This corner post joins the base of a steel tool cabinet to its top tray. Take the uncut outer corner at deck level as datum; the corner is cut at 45 degrees by 34 mm. The deck is 1.2 mm thick and has two slots for the post, each 12.2 by 1.4 mm: one runs front to back, centred 46.4 mm inboard and 16.5 mm behind the front, the other runs across, centred 17.5 mm inboard and 63.4 mm behind the front. The drawer opening begins 47 mm inboard, where a slide upright is riveted on with four 4 mm rivets, 25 mm behind the front and 89, 245, 479 and 635 mm up. A side panel's 10 mm flange faces the post 64 mm behind the front, from 35 to 45 mm inboard. The tray's floor rests at 759 mm, and its rim stands inside the post up to 773 mm. A handle takes two M6 screws in the side face, 50 mm behind the front, 655 and 724 mm up. The post carries about 1 kN, and 6,000 are needed a year.

One folded sheet can give all these faces. I take 1.2 mm DC01, laser cut, with four bends: a 33 mm return at the opening, the front, the 45 degree face, the side, and a return that reaches 45 mm inboard to back the panel's flange. The section stays open toward the cabinet, so the last fold can be made and the handle's nuts can be reached.

The developed width is about 164 mm, or 200 mm² of steel, so 1 kN gives only 5 MPa. The folds are there for stiffness and fixing.

Both returns stop at 759 mm and carry the tray, while the outer walls run on to 773 mm and cover its rim. Two tabs, 12 mm wide and as deep as the deck is thick, stand in slots of the deck and place the post for welding. Rivet holes are 4.3 mm and screw holes 6.6 mm, to allow for paint.

The model, in CadQuery:

```python
"""Post. Front right and rear left; the origin is the cabinet's unchamfered corner."""

import cadquery as cq

FRAME = 1.2
RIVET_HOLE = 4.3
M6_HOLE = 6.6
HALF_W, HALF_D, CHAMFER = 347, 225, 34
DECK_Z = 207
HEADER_Z = 916
TRAY_Z = 966
RIM_Z = 980
OPENING_X, PANEL_X, POST_Y = 300, 312, 161
POST_RETURN = 33
POST_TAB = 12
PANEL_FLANGE = 10
DRAWERS = [(1, 0, 0), (1, 70, 45), (1, 212, 135), (1, 290, 100), (1, 362, 172), (2, 0, 0), (2, 0, 0)]
PITCH = 78
FIRST_TOP = HEADER_Z - 5
TOPS = [FIRST_TOP - PITCH * sum(d[0] for d in DRAWERS[:k]) for k in range(len(DRAWERS))]
SLIDE_DROP = 30
UPRIGHT_Z = TOPS[4] - SLIDE_DROP
SIDE_RIVET_Y, SIDE_RIVETS = 200, [PITCH * k for k in (-3.5, -1.5, 1.5, 3.5)]  # upright to post, between the slides
TUBE_Z = 914
HANDLE_Y, HANDLE_SCREWS = 175, (17, -52)

inner, side, height = OPENING_X - HALF_W, HALF_D - POST_Y, RIM_Z - DECK_Z

# a bent tube, opened at the corner between the two returns
part = (
    cq.Workplane("XY")
    .polyline([(inner, 0), (-CHAMFER, 0), (0, CHAMFER), (0, side), (inner, side)])
    .close()
    .extrude(height)
    .edges("|Z")
    .edges("not (<X and >Y)")
    .fillet(2 * FRAME)
    .faces("|Z")
    .shell(-FRAME)
)
gap = cq.Workplane("XY").box(side, side, height, centered=False)
part = part.cut(gap.translate((PANEL_X - PANEL_FLANGE - HALF_W - side, POST_RETURN, 0)))

# both returns end under the top and carry it
top = (
    cq.Workplane("XY", origin=(0, 0, height))
    .rect(4 * side, 4 * side)
    .moveTo(inner + 2.5 * FRAME + side / 2, side - 2.5 * FRAME - side / 2)
    .rect(side, side)
    .extrude(TRAY_Z - RIM_Z)
)
part = part.cut(top)

# two under each post stand in slots of the deck, and set the width between the slides
tabs = (
    cq.Workplane("XY")
    .moveTo(inner + FRAME / 2, POST_RETURN / 2)
    .rect(FRAME, POST_TAB)
    .moveTo((PANEL_X - HALF_W) / 2, side - FRAME / 2)
    .rect(POST_TAB, FRAME)
    .extrude(-FRAME)
)
part = part.union(tabs)

rivet_holes = (
    cq.Workplane("YZ", origin=(inner, 0, 0))
    .pushPoints([(HALF_D - SIDE_RIVET_Y, UPRIGHT_Z + z - DECK_Z) for z in SIDE_RIVETS])
    .circle(RIVET_HOLE / 2)
    .extrude(FRAME)
)
handle_holes = (  # for the handle; at the left end these holes stay empty
    cq.Workplane("YZ")
    .pushPoints([(HALF_D - HANDLE_Y, TUBE_Z + z - DECK_Z) for z in HANDLE_SCREWS])
    .circle(M6_HOLE / 2)
    .extrude(-FRAME)
)

result = part.cut(rivet_holes).cut(handle_holes)
```
